When someone hits an emergency stop button on a truck's thin plastic cover, this piece keeps the cover from giving way. It stands on a steel arm 60 mm wide, round a Ø30 hole on the button's axis, and the cover's underside is 35 mm above the arm, flat as far as 15.4 mm outboard of that axis, where it starts to curve down into the cover's shoulder at a radius of 51.5 mm; the button's nut under the cover measures 32 mm across its corners, and the cover can sit up to 3 mm out of place. Allow for a blow of 500 N; yearly need is 300.

The cover should rest on its own mounts and meet steel only when struck. A length of 34 mm would leave a gap of 1 mm under the flat, but the shoulder comes down 0.9 mm over the ring's outboard edge, and 1.6 mm when the cover sits 3 mm inboard: the ring would then foul the unstruck cover by 0.6 mm. So the ring is 33 mm long. That leaves 2 mm under the flat and at least 0.4 mm under the shoulder, so the plastic bends slightly and then stops.

A ring supports it all round the button. Sawn from 50 × 3 mm steel tube, it needs no machining beyond square ends. The Ø44 inside leaves almost 6 mm round the nut's corners, so the cover drops on even when it is 3 mm out. The Ø50 outside leaves 5 mm on each side of the arm for a weld. The blow is no test for the section: 500 N on 443 mm² is about 1 MPa.

The model, in CadQuery:

```python
"""Stop sleeve. Backs the top cover where a stop button is struck."""

import cadquery as cq

STOP_SLEEVE = (44, 50, 33)  # the length clears the cover's shoulder, which comes lower than its flat


def ring(inside, outside, length):
    return cq.Workplane("XY").circle(outside / 2).circle(inside / 2).extrude(length)


result = ring(*STOP_SLEEVE)
```
